Toy drum, left end: this piece closes the drum and is the face that the beater hits. Measure from the drum's axis and its mid-plane.

The drum shell is a steel cup, 24.2 mm in outside diameter, whose rim ends 4.65 mm from mid-plane. Three tabs on it, 2 mm wide and 0.2 mm thick, run on past the rim at the front and at 60° above and below straight back. Once folded inward they lie 5 mm from mid-plane and reach to a radius of 10.45 mm. The struck face lies 4.7 mm from mid-plane.

The robot's belly stands 12.47 mm behind the axis, and its support for the shell reaches to 2.3 mm from mid-plane on this side. A 3.6 mm steel ball strikes near the centre twice a second with 0.4 mJ. Indoors; 50,000 a year.

The lid is a shallow cup drawn from 0.2 mm DC01, then tinned and painted. Its outside diameter of 24.84 mm leaves 0.12 mm of play round the shell and 0.05 mm to the belly. The skirt is 2.4 mm deep and ends 0.3 mm short of the belly's support.

The shell's rim seats in the lid's rounded corner. Three slots of 0.5 × 2.3 mm are cut through that corner, so the shell's tabs come out endwise and are folded flat on the face. No other fastening is needed.

The middle of the face is sunk 0.3 mm, to where the ball meets it. The recess starts at a radius of 10.4 mm, just inside the folded tabs, which leaves them a flat ring to lie on. The ball lands inside the recess, clear of the tabs.

The part in CadQuery (millimetres):

```python
"""Drum lid. Z = 0 is the skirt's rim, 2.6 mm from the drum's mid-plane; Z points away from the mid-plane, X to the rear and Y up."""

import math

import cadquery as cq

TIN = 0.2
LAP = 0.12
TAB_R = 0.15
SLOT_L, SLOT_W = 2.3, 0.5
WRAP_IN = TIN + LAP
DRUM_D = 24.2
DRUM_W = 10
DRUM_EDGE_R = 0.6
LID_D = DRUM_D + 2 * WRAP_IN
DRUM_HEAD_D, DRUM_HEAD_SUNK = 19.6, 0.3
DRUM_SEAM_X = 2.6
DRUM_TAB_ANGLES = (60, 180, 300)


def drum_form(inset, radius, depth):
    r = radius - inset
    top = depth - inset
    edge_r = DRUM_EDGE_R - inset
    head_r = DRUM_HEAD_D / 2 + 2 * DRUM_HEAD_SUNK + inset / 4
    floor_r = head_r - DRUM_HEAD_SUNK * math.tan(math.radians(60))
    return (
        cq.Workplane("XZ")
        .lineTo(r, 0)
        .lineTo(r, top - edge_r)
        .tangentArcPoint((r - edge_r, top), relative=False)
        .lineTo(head_r, top)
        .lineTo(floor_r, top - DRUM_HEAD_SUNK)
        .lineTo(0, top - DRUM_HEAD_SUNK)
        .close()
        .revolve(360, (0, 0, 0), (0, 1, 0))
    )


def drum_lid_form(inset):
    return drum_form(inset, LID_D / 2, DRUM_W / 2 - DRUM_SEAM_X)


slots = (
    cq.Workplane("XY", origin=(0, 0, DRUM_W / 2 - DRUM_SEAM_X))
    .polarArray(DRUM_D / 2 - TAB_R, DRUM_TAB_ANGLES[0], 360, len(DRUM_TAB_ANGLES))
    .rect(SLOT_W, SLOT_L)
    .extrude(-DRUM_EDGE_R)
)

lid = drum_lid_form(0).cut(drum_lid_form(TIN)).cut(slots)

result = lid
```
